Between a vacuum cleaner's deck and the removable bin above it there is a gap of 1.4 mm, through which air would leak at up to 30 kPa. A suction throat, 43.6 x 17.6 mm outside with 4 mm corners, comes up through 45.2 x 19.2 mm openings in both and slides 8.7 mm up and down as the brushes float and lift. The seal must close both the gap and the space round the throat, in dust, without holding the throat back; 200,000 are needed a year.

Two leaks have to be stopped by one cheap part, so it is a flat frame of soft foam, die cut from 2 mm sheet. The bin squeezes it to 1.4 mm, or by 30 percent, which seals without lifting the bin.

The window is 42.6 x 16.6 mm, 0.5 mm a side smaller than the throat. Its edge therefore wipes the throat all round and follows it with little drag. This lip overhangs the deck's opening by only 1.3 mm, so suction cannot fold it far.

The outside is 50.8 x 24.8 mm, which leaves a 2.8 mm wide band on the deck for the adhesive. Rounded corners of 6 and 3.5 mm suit the steel-rule die and do not tear.

The part in build123d (millimetres):

```python
"""Throat gasket. It lies between deck and bin, and wipes the throat of the brush housing."""

from build123d import *

THIN = 2.0
DRAFT = 0.6
ROLLERS_Y = (-36, -6)
NIP_Y = sum(ROLLERS_Y) / 2
THROAT = (-46, -6, NIP_Y - 7, NIP_Y + 7)
BIN = (-95, 17, -34, 29.5)
BIN_Z = (44.6, 94)
PORT = (-88, -48, 10.5, 24.5)


def filled(wire):
    """The face within a closed line, looking up."""
    face = Face(wire)
    return face if face.normal_at().Z > 0 else -face


def outline(points, r=0):
    """A polygon; r, or a point's third figure, rounds its corners."""
    face = filled(Wire.make_polygon([p[:2] for p in points]))
    for p in points:
        if radius := p[2] if len(p) > 2 else r:
            face = face.fillet_2d(radius, [face.vertices().sort_by_distance((p[0], p[1], 0))[0]])
    return face


def rect(x0, x1, y0, y1, r=0, grow=0):
    x0, x1, y0, y1 = min(x0, x1) - grow, max(x0, x1) + grow, min(y0, y1) - grow, max(y0, y1) + grow
    return outline([(x0, y0), (x1, y0), (x1, y1), (x0, y1)], r)


def prism(sketch, z0, z1, draft=DRAFT):
    """The sketch extruded from z0 to z1; it narrows on the way by the draft."""
    solid = Solid.extrude(sketch.face().moved(Pos(0, 0, z0)), (0, 0, z1 - z0))
    sides = [f for f in solid.faces() if abs(f.normal_at().Z) < 0.5]
    return solid.draft(sides, Plane((0, 0, z0), z_dir=(0, 0, z1 - z0)), draft) if draft else solid


def cut(*features):
    add(features, mode=Mode.SUBTRACT)


THIN_FOAM = 2
THICK_FOAM = 4


def grown(limits, by, r):
    x0, x1, y0, y1 = limits[:4]
    return x0 - by, x1 + by, y0 - by, y1 + by, r


FILTER_FACE = (BIN[2] + 2.75, BIN[3] - 2.75, BIN_Z[0] + THIN, BIN_Z[0] + THIN + 44)
GASKETS = {  # outline, window and thickness
    "throat": (grown(THROAT, 5.4, 6), grown(THROAT, 1.3, 3.5), THIN_FOAM),
    "port": ((PORT[0] - 6.4, PORT[1] + 6.2, PORT[2] - 9.2, BIN[3] - 0.2, 3), (PORT[0] - 2.2, PORT[1] + 2.2, PORT[2] - 5.7, PORT[3] + 1.7, 2), THIN_FOAM),
    "lid": (grown(BIN, 0.4, 4.4), grown(BIN, -2.7, 1.3), THIN_FOAM),
    "filter": (grown(FILTER_FACE, 0, 2), grown(FILTER_FACE, -5, 2), THICK_FOAM),
}
name = "throat"

outside, window, thickness = GASKETS[name]
with BuildPart() as part:
    add(prism(rect(*outside), 0, thickness, 0))
    cut(prism(rect(*window), 0, thickness, 0))

result = part.part
```
